People in front of a remote camera must see when it is live, also from the side, and this lens spreads the light of a few LEDs for them. It stands on their board, 54 × 16 mm, which has two 2.4 mm holes 48 mm apart for screws from behind. Heights count from the board's face: the wall of the housing lies between 10.9 and 13.4 mm at the window's long middle line, and slopes toward the board by 2.8° on both sides of it. It has a round-ended window of 52.3 × 7.3 mm, centred over the board. Two shells meet along the window's long middle line and close round the lens last, so it can neither go in from outside nor be held by them alone. Bare LEDs must not show as points. The rooms are dry, and 2,000 are needed each year.

Lens, flange and feet in one piece need a mould, and 2,000 a year pays for a small one. Diffusing polycarbonate blurs the LEDs and is tough enough for self-tapping screws.

The visible part is 52 × 7 mm, 0.15 mm clear of the window all round. It stands 2.2 mm proud of the wall, with its edges rounded by 3.2 mm, so light also leaves sideways. Behind the window a flange of 56 × 11 mm covers the gap. It is 1.3 mm thick, and its upper face, at 10.2 mm, stops 0.7 mm short of the wall in the middle. At its long edges the wall's slope takes 5.5 × tan 2.8° = 0.27 mm of that and leaves 0.43 mm. With 0.4 mm in the middle only 0.13 mm would be left there, less than moulded shells can vary, and they might press on the lens.

Two posts, 4.8 mm thick at the board, carry it at the right height and take 2.2 mm screws in tapered pilot holes. Between them the lens is hollowed by a slot 42.5 × 3.8 mm. That leaves walls of 1.6 mm at the sides, 2 mm at the top and about 1.2 mm under the rounded edges, which mould without deep sinks. The ends beside the pilot holes stay up to 3.2 mm thick, twice the side walls, and may show a shallow sink.

The outside and the hollow have 1° of draft, except the flange's low rim, which is straight, and the mould parts under the flange.

The part in FreeCAD (millimetres):

```python
"""Tally lens. Stands on its lamp board; both shells close round it."""

import math

import FreeCAD as App
import Part
from FreeCAD import Vector

WALL = 2.5  # of the housing's shells
ARCH_R = 66
TALLY_L = 52
TALLY_W = 7
TALLY_CROWN = 3.2
BOARD_T = 1.6
LAMP_SCREW = 24
TALLY_BRACKET_Y = -51


def slope(angle):
    return math.tan(math.radians(angle))


def peg(d, start, end, draft=0.0):
    """A round along z: d across at end, and wider toward start by its draft."""
    height = abs(end - start)
    return Part.makeCone(d / 2 + height * slope(draft), d / 2, height, Vector(0, 0, start), Vector(0, 0, end - start))


def slot(length, width, start, end, draft):
    """A round-ended bar along x: length by width at start, and narrower toward end by its draft."""
    r1 = width / 2
    r2 = r1 - (end - start) * slope(draft)
    x = length / 2 - r1
    points = [Vector(-x, -r1, start), Vector(-x, r1, start), Vector(-x, r2, end), Vector(-x, -r2, end)]
    middle = Part.Face(Part.makePolygon(points + points[:1])).extrude(Vector(2 * x, 0, 0))
    half = Part.makeCone(r1, r2, end - start, Vector(0, 0, start), Vector(0, 0, 1), 180)
    right = half.rotated(Vector(0, 0, 0), Vector(0, 0, 1), -90).translated(Vector(x, 0, 0))
    left = half.rotated(Vector(0, 0, 0), Vector(0, 0, 1), 90).translated(Vector(-x, 0, 0))
    return middle.fuse([right, left]).removeSplitter().Solids[0]


TALLY_BOARD_TOP = BOARD_T - TALLY_BRACKET_Y  # the board's face, from the housing's middle plane, as ARCH_R is
# The flange is 0.7 clear of the wall in the middle, as the wall's slope takes 0.27 of that at the long edges
TALLY_FLANGE = (ARCH_R - WALL - 2 - TALLY_BOARD_TOP, ARCH_R - WALL - 0.7 - TALLY_BOARD_TOP)

(under, over), top = TALLY_FLANGE, ARCH_R + 2.2 - TALLY_BOARD_TOP
lens = slot(TALLY_L, TALLY_W, over, top, 1)
lens = lens.makeFillet(TALLY_CROWN, [e for e in lens.Edges if e.BoundBox.ZMin > top - 0.01])

flange = Part.makeBox(
    TALLY_L + 4, TALLY_W + 4, over - under, Vector(-(TALLY_L + 4) / 2, -(TALLY_W + 4) / 2, under)
)
flange = flange.makeFillet(3, [e for e in flange.Edges if e.BoundBox.ZLength > (over - under) / 2])
lens = lens.fuse(flange).removeSplitter()

lens = lens.cut(slot(2 * LAMP_SCREW - 5.5, TALLY_W - 3.2, under, top - 2, 1))

places = [Vector(LAMP_SCREW, 0, 0), Vector(-LAMP_SCREW, 0, 0)]
lens = lens.fuse([peg(4.8, under, 0, 1).translated(p) for p in places]).removeSplitter()
lens = lens.cut([peg(1.7, 0, top - 2.5, 0.5).translated(p) for p in places])

result = lens.removeSplitter()
Part.show(result)
```
